The grip of an air cut-off tool carries its motor, valve and lever. Distances run from the tail face; angles run anticlockwise from the lever side, seen from the wheel end.
- Motor: 32 mm diameter, seated at 42 mm. An M34x1 left-hand ring, tightened to 30 N m, fills 97.5 to 106.8 mm. The guard sits on the end face at 109 mm.
- Motor ports: 5 mm air hole at radius 11.5 mm, 0°; exhaust at 270°, 6.5 mm wide, outward from radius 10.6 mm.
- Motor pin: 2 mm, standing 3 mm out at radius 13.5 mm, 330°.
- Valve: crosses the axis at 31.5 mm. An 11 mm bushing seats 7 mm out at 0°; a 13 mm regulator; an M14x1 plug seats 16.5 mm out at 180°.
- Inlet: M12x1 on the axis, seated at 5 mm; exhaust leaves around it.
- Muffler cap: its 31.2 mm flange sits inside the tail, 0 to 2 mm deep; its ribs stand on the face at 5 mm.
- Lever: 3 mm pin, 16 mm out at 0°, at 19 mm; ears 17.6 mm apart.
- Up to 8.3 bar; under 45 mm across; 20,000 a year.

The piece must hold a motor, cross a valve over the air line and still lead exhaust to the tail. At 20,000 a year I die-cast it in A380 aluminium, because the exhaust duct beside the valve is not round and would be slow to mill. Bores and threads are then machined, and the outside is polished.

A 40 mm body leaves 4 mm of wall round the motor. That wall is thinnest, about 2 mm, where the grip flutes pass the thread relief. The ring's 30 N m pulls with about 30 / (0.2 × 0.034) = 4.4 kN; over some 290 mm² there, that is 15 MPa.

The duct passes both sides of the valve and leaves at least 2.4 mm of metal beside its bore. Only the 270° side runs through to the motor. Two more pockets in the tail even out the walls. Cores have at least 1.3° of draft.

Between the lever's ears the body is 17 mm wide, so they swing with 0.3 mm on each side.

The model, in FreeCAD:

```python
"""Housing, drawn wheel end up with the lever side toward +x; its tail face is at z = 21."""

import FreeCAD as App
import Part
from FreeCAD import Vector
from math import acos, asin, cos, degrees, radians, sin, sqrt, tan

EDGE = 0.3
FINE = 1
RELIEF_W = 2
BODY_D, TAIL_Z, MOUTH_Z, BODY_EDGE = 40, 21, 130, 0.5
FLUTES, FLUTE_PITCH, FLUTE_W, FLUTE_DEPTH, FLUTE_SLOPE, FLUTE_TOP, FLUTE_ARC = 6, 5, 2, 0.8, 42, 124.5, 18
BADGE_D, BADGE_Z, LABEL_X, LABEL_H, RECESS, RECESS_EDGE = 25.5, 54.5, 15.3, 19.5, 0.5, 0.4
FLATS_AF, FLATS_H, FLATS_RAMP = 36, 14.5, 1.5
POCKET_R, POCKET_X, POCKET_Z, POCKET_Y = 13, 24, 38.5, 8.5  # room for the lever's ears
PIVOT_BOSS_D = 7  # wall round the lever pin, behind the ears
VALVE_Z, BOSS_X, BOSS_H, BOSS_D, BOSS_FOOT_D = 52.5, 20.4, 3, 14, 19
TAIL_BORE, TAIL_DEPTH, DUCT_D, DUCT_X, VALVE_WEB = 31.5, 5, 31, 9.2, 17.6  # cored exhaust room
CORE_X, CORE_T, CORE_W, CORE_L, FAR_CORE_L, CORE_ROUND, CORE_DRAFT = 11, 4, 12, 16, 34, 1.5, 1.3  # cored pockets in the tail
MOTOR_D, FLOOR_Z, MOUTH_THREAD, MOUTH_DEPTH = 32, 63, 34, 10.5  # motor bore, M34x1 left hand
WELL_D, WELL_DEPTH = 13, 1  # clears the rear bearing's inner ring
TAIL_THREAD, TAIL_TAP, TAIL_DRILL, TAIL_GLAND_D, PORT_D = 12, 16, 17.7, 12.9, 6  # M12x1 for the inlet, its O-ring and its port into the valve
FEED_D, FEED_X = 5, 11.5  # passage from the valve to the motor
SPOT_D, SPOT_X, GLAND_D, GLAND_L = 18, -16.5, 14.4, 2.2  # seat of the valve plug and its O-ring
VALVE_BORE, VALVE_TAP, SHOULDER_X, BUSH_BORE = 13, 9.5, 7, 11  # cross bore
KEY_R = 13.5
KEY_ANGLE = -30
KEY_OUT = 3
KEY_SOCKET = 3
KEY_ROOM = 1
PLUG_THREAD = 14
GALLERY_D = 9
PIVOT_X = 16
PIVOT_Z = 40
PIVOT_D = 3


def polar(radius, angle):
    return Vector(radius * cos(radians(angle)), radius * sin(radians(angle)), 0)


def drill_point(d):
    return d / 2 / tan(radians(70))


KEY_AT = polar(KEY_R, KEY_ANGLE)


def ring(corners):
    """The closed section through corners (y, z), revolved about the Z axis."""
    points = [Vector(0, y, z) for y, z in corners]
    return Part.Face(Part.makePolygon(points + points[:1])).revolve(Vector(0, 0, 0), Vector(0, 0, 1), 360)


def turned(*corners):
    """The solid turned from the half section between the axis and corners (diameter, z)."""
    return ring([(0, corners[0][1]), *[(d / 2, z) for d, z in corners if d], (0, corners[-1][1])])


def tapped(thread, drill, tap_depth, drill_depth, z=0):
    """A blind tapped hole."""
    steps = [(thread, 0), (thread, tap_depth), (drill, tap_depth), (drill, drill_depth), (0, drill_depth + drill_point(drill))]
    return turned(*[(d, z + depth) for d, depth in steps])


def gland(d, z):
    """The corners (diameter, z) of a counterbore for an O-ring, with its lead-in."""
    return [(d + 2 * EDGE, z), (d, z + EDGE), (d, z + GLAND_L)]


def slot(x, z, length, width):
    """The outline of an upright slot facing +x, centred at (x, 0, z)."""
    r, s = width / 2, (length - width) / 2
    a, b = Vector(x, -r, z + s), Vector(x, r, z + s)
    c, d = Vector(x, r, z - s), Vector(x, -r, z - s)
    curves = [
        Part.Arc(a, Vector(x, 0, z + s + r), b),
        Part.LineSegment(b, c),
        Part.Arc(c, Vector(x, 0, z - s - r), d),
        Part.LineSegment(d, a),
    ]
    return Part.Wire([curve.toShape() for curve in curves])


def outline(arcs, z, inset):
    """The closed outline at height z through arcs (centre, radius, start, end), joined by lines and set in by inset."""
    curves = [
        Part.makeCircle(radius - inset, centre + Vector(0, 0, z), Vector(0, 0, 1), start, end)
        for centre, radius, start, end in arcs
    ]
    edges = []
    for curve, following in zip(curves, curves[1:] + curves[:1]):
        edges.append(curve)
        here, there = curve.valueAt(curve.LastParameter), following.valueAt(following.FirstParameter)
        if here.distanceToPoint(there) > 1e-6:
            edges.append(Part.makeLine(here, there))
    return Part.Wire(edges)


def drafted(arcs, z, height):
    """A core standing at height z on the outline through arcs, narrowing upward."""
    inset = height * tan(radians(CORE_DRAFT))
    return Part.makeLoft([outline(arcs, z, 0), outline(arcs, z + height, inset)], True, True)


def round_top(solid, radius):
    """The solid with the edges of its top face rounded."""
    top = max(solid.Faces, key=lambda face: face.CenterOfMass.z)
    return solid.makeFillet(radius, top.Edges)


def housing_outside():
    """The solid grip with all that the die halves form on it."""
    # the seams of both cylinders lie at -x, clear of the label
    grip, core = [
        Part.makeCylinder(r, MOUTH_Z - TAIL_Z, Vector(0, 0, TAIL_Z)).rotated(Vector(0, 0, 0), Vector(0, 0, 1), 180)
        for r in (BODY_D / 2, BODY_D / 2 - RECESS)
    ]
    # badge and label recesses
    badge = Part.makeCylinder(BADGE_D / 2, 2 * BODY_D, Vector(0, -BODY_D, BADGE_Z), Vector(0, 1, 0))
    label = Part.makeBox(BODY_D, 2 * BODY_D, LABEL_H, Vector(LABEL_X, -BODY_D, FLUTE_TOP - RECESS_EDGE - LABEL_H))
    grip = grip.cut(badge.cut(core)).cut(label.cut(core))
    skin = max(grip.Faces, key=lambda face: face.Area)
    rims = [edge for wire in skin.Wires if not wire.isSame(skin.OuterWire) for edge in wire.Edges]
    grip = grip.makeChamfer(RECESS_EDGE, rims)
    grip = grip.fuse(Part.makeCone(BOSS_FOOT_D / 2, BOSS_D / 2, BOSS_H, Vector(BOSS_X - BOSS_H, 0, VALVE_Z), Vector(1, 0, 0)))

    flute_rise = 2 * FLUTE_DEPTH
    flute_spread = 2 * flute_rise * tan(radians(FLUTE_SLOPE))
    draft = tan(radians(CORE_DRAFT))
    for side in (-1, 1):  # the far side mirrors the near one
        for x in (FLUTE_PITCH * (k - (FLUTES - 1) / 2) for k in range(FLUTES)):  # flutes end on an arc round the badge
            angle = side * degrees(acos(2 * x / BODY_D))
            low, high = BADGE_Z + sqrt(FLUTE_ARC**2 - x**2) - FLUTE_W / 2, FLUTE_TOP - FLUTE_DEPTH
            foot, middle = BODY_D / 2 - FLUTE_DEPTH, (low + high) / 2
            length, width = high - low, FLUTE_W / abs(sin(radians(angle)))
            flute = Part.makeLoft(
                [
                    slot(foot, middle, length, width),
                    slot(foot + flute_rise, middle, length + flute_spread, width + flute_spread),
                ],
                True,
                True,
            )
            grip = grip.cut(flute.rotated(Vector(0, 0, 0), Vector(0, 0, 1), angle))
        outward = Vector(0, side, 0)
        pocket_floor = Vector(POCKET_X, side * POCKET_Y, POCKET_Z)
        grip = grip.cut(Part.makeCone(POCKET_R, POCKET_R * (1 + draft), POCKET_R, pocket_floor, outward))
        pivot = Vector(PIVOT_X, 0, PIVOT_Z)
        grip = grip.fuse(Part.makeCone(PIVOT_BOSS_D / 2 + POCKET_Y * draft, PIVOT_BOSS_D / 2, POCKET_Y, pivot, outward))
        flat, top, beyond = side * FLATS_AF / 2, TAIL_Z + FLATS_H, side * (BODY_D - FLATS_AF / 2)
        corners = [(flat, 0), (flat, top), (beyond, top + 2 * FLATS_RAMP), (beyond, 0), (flat, 0)]
        spanner_flat = Part.Face(Part.makePolygon([Vector(-BODY_D, y, z) for y, z in corners])).extrude(Vector(2 * BODY_D, 0, 0))
        grip = grip.cut(spanner_flat)
    return grip.removeSplitter()


def exhaust_room():
    """The cored room: the duct from the motor past the valve, and a recess in the tail with three pockets that even the walls and damp the pulses."""
    base_z = TAIL_Z + TAIL_DEPTH
    depth = TAIL_DEPTH + 1
    recess = Part.makeCone(TAIL_BORE / 2 + depth * tan(radians(CORE_DRAFT)), TAIL_BORE / 2, depth, Vector(0, 0, base_z - depth))

    # the corner rounds of the ducts are centred on these lines and this radius
    reach, web, end = DUCT_D / 2 - CORE_ROUND, VALVE_WEB / 2 + CORE_ROUND, DUCT_X - CORE_ROUND
    right, left = degrees(acos(end / reach)), 180 - degrees(asin(web / reach))
    side = [
        (Vector(0, 0, 0), DUCT_D / 2, right, left),
        (polar(reach, left), CORE_ROUND, left, 270),
        (Vector(end, web, 0), CORE_ROUND, 270, 360),
        (polar(reach, right), CORE_ROUND, 0, right),
    ]
    far_core = round_top(drafted(side, base_z, FAR_CORE_L), CORE_ROUND / 3)
    duct = drafted(side, base_z, FLOOR_Z + 1 - base_z).mirror(Vector(0, 0, 0), Vector(0, 1, 0))

    pockets = []
    dx, dy = CORE_T / 2 - CORE_ROUND, CORE_W / 2 - CORE_ROUND
    for x in (CORE_X, -CORE_X):
        pocket_section = [
            (Vector(x + dx, dy, 0), CORE_ROUND, 0, 90),
            (Vector(x - dx, dy, 0), CORE_ROUND, 90, 180),
            (Vector(x - dx, -dy, 0), CORE_ROUND, 180, 270),
            (Vector(x + dx, -dy, 0), CORE_ROUND, 270, 360),
        ]
        pockets.append(round_top(drafted(pocket_section, base_z, CORE_L), CORE_ROUND / 2))
    return recess.multiFuse([far_core, duct, *pockets])


def floor_hole(x, y, d, depth):
    """A cored hole in the floor of the motor bore."""
    slope = tan(radians(2 * CORE_DRAFT))
    return Part.makeCone(d / 2, d / 2 + (depth + 1) * slope, depth + 1, Vector(x, y, FLOOR_Z - depth))


def floor_holes():
    """The cored well, feed passage and key socket in the floor of the motor bore."""
    well = floor_hole(0, 0, WELL_D, WELL_DEPTH)
    feed = floor_hole(FEED_X, 0, FEED_D, FLOOR_Z - VALVE_Z - GALLERY_D / 2)
    key_socket = floor_hole(KEY_AT.x, KEY_AT.y, KEY_SOCKET, KEY_OUT + KEY_ROOM)
    return well.multiFuse([feed, key_socket])


thread_end, relief_d = MOUTH_Z - MOUTH_DEPTH, MOUTH_THREAD + EDGE
cross_bore = (
    turned((SPOT_D, -BODY_D), (SPOT_D, SPOT_X), *gland(GLAND_D, SPOT_X), (PLUG_THREAD, SPOT_X + GLAND_L), (PLUG_THREAD, SPOT_X + VALVE_TAP),
           (VALVE_BORE, SPOT_X + VALVE_TAP), (VALVE_BORE, SHOULDER_X), (BUSH_BORE, SHOULDER_X), (BUSH_BORE, BODY_D))
    .rotated(Vector(0, 0, 0), Vector(0, 1, 0), 90)
    .translated(Vector(0, 0, VALVE_Z))
)
motor_bore = turned((MOTOR_D, FLOOR_Z), (MOTOR_D, thread_end - RELIEF_W - EDGE), (MOTOR_D + 2 * EDGE, thread_end - RELIEF_W), (relief_d, thread_end - RELIEF_W),
                    (relief_d, thread_end), (MOUTH_THREAD, thread_end), (MOUTH_THREAD, MOUTH_Z))
port = Part.makeCylinder(PORT_D / 2, VALVE_Z)
pivot_hole = Part.makeCylinder(PIVOT_D / 2, BODY_D, Vector(PIVOT_X, -BODY_D / 2, PIVOT_Z), Vector(0, 1, 0))

housing = housing_outside().cut(exhaust_room()).cut(floor_holes())
for z, way in ((TAIL_Z, 1), (MOUTH_Z, -1)):
    housing = housing.cut(ring([(BODY_D / 2 - BODY_EDGE, z), (BODY_D / 2 + BODY_EDGE, z), (BODY_D / 2 + BODY_EDGE, z + 2 * way * BODY_EDGE)]))
housing = (
    housing.cut(motor_bore)
    .cut(tapped(TAIL_THREAD, TAIL_THREAD - FINE, TAIL_TAP, TAIL_DRILL, TAIL_Z + TAIL_DEPTH))
    .cut(turned(*gland(TAIL_GLAND_D, TAIL_Z + TAIL_DEPTH)))
    .cut(port)
    .cut(cross_bore)
    .cut(pivot_hole)
)

result = housing
Part.show(result)
```
